This sliding bolt locks the arm of a snap hook. Positions are in mm along its bore from the head's front face, backward positive, with the bolt home.

- Bore: 8 diameter to 34, then 5.2. It falls toward the back, 19° off square to the face; the arm swings out forward about a hinge below.
- Spring: 6.0 inside, 22 long when fitted, its rear end at 34; 10 N, rising to 21 N.
- The arm's seat is an 8.2 hole right through the arm, whose outer end is about 7.3 in front of the face. The bolt must draw the arm home over the last degree or so, and land square if the arm is further out.
- It must travel at least 8.9 to free the arm, and stop before 12, where the coils close.
- At the back a pull piece screws on: M5 × 0.5, from 36.5, with a flat floor at 43 and full thread to 42.25. It stops the return with about 5 kN.
- Salt water. Number needed: 2,000 a year.

The return blow decides the material. On the 16.1 mm² of an M5 × 0.5 thread, 5 kN is about 310 MPa. That is too much for annealed 316 but under the 400 or so of bright drawn bar, so the bolt is turned from drawn 316. How many blows it lasts is to be tested.

The nose stands out 8 mm and tapers from 7.94 to 7, which draws the arm home. Its end is blunt, with a 5 mm flat, so it lands square on an arm that is not shut.

Behind the face come a 12 mm guide with 0.06 play, then a 5.7 stem inside the spring. The stem ends at 24.5 and meets the bore's step after 9.5 of travel, which frees the arm and spares the coils.

The 5 mm rod ends in the thread and a 4.2 dog point, 1.5 long, which passes the unthreaded end of the hole and tightens on its floor. From the guide on, all diameters fall toward the back, so that end is turned first as the bar feeds out.

The part in OpenSCAD (millimetres):

```openscad
// Plunger. Along z, with z = 0 at the head's front face when the plunger is home.

$fn = 96;

EDGE = 0.4;  // small chamfers and rounds
BORE_D = 8;
BORE_DEPTH = 34;
NOSE = 8;  // so blunt that it pushes an unlatched arm open
NOSE_D = 7;
NOSE_FACE = 5;
NOSE_CHAMFER = 0.4;
GUIDE = 12;
STEM_D = 5.7;
STROKE = 9.5;  // the stem's end stops the pull on the bore's step
STEM_END = BORE_DEPTH - STROKE;
GUIDE_D = BORE_D - 0.06;
COLLAR_AT = 36.5;
STUD_D = 5;
STUD_L = 6.5;
POINT_D = STUD_D - 2 * EDGE;  // the tail is tightened on the stud's dog point
POINT_L = 1.5;
STUD_END = COLLAR_AT + STUD_L;
POINT_AT = STUD_END - POINT_L;

module plunger() {
    rotate_extrude()
        polygon([
            [0, -NOSE],
            [NOSE_FACE / 2, -NOSE],
            [NOSE_D / 2, NOSE_CHAMFER - NOSE],
            [GUIDE_D / 2, 0],
            [GUIDE_D / 2, GUIDE - EDGE / 2],
            [GUIDE_D / 2 - EDGE / 2, GUIDE],
            [STEM_D / 2, GUIDE],
            [STEM_D / 2, STEM_END],
            [STUD_D / 2, STEM_END],
            [STUD_D / 2, POINT_AT - EDGE],
            [POINT_D / 2, POINT_AT],
            [POINT_D / 2, STUD_END],
            [0, STUD_END],
        ]);
}

plunger();
```
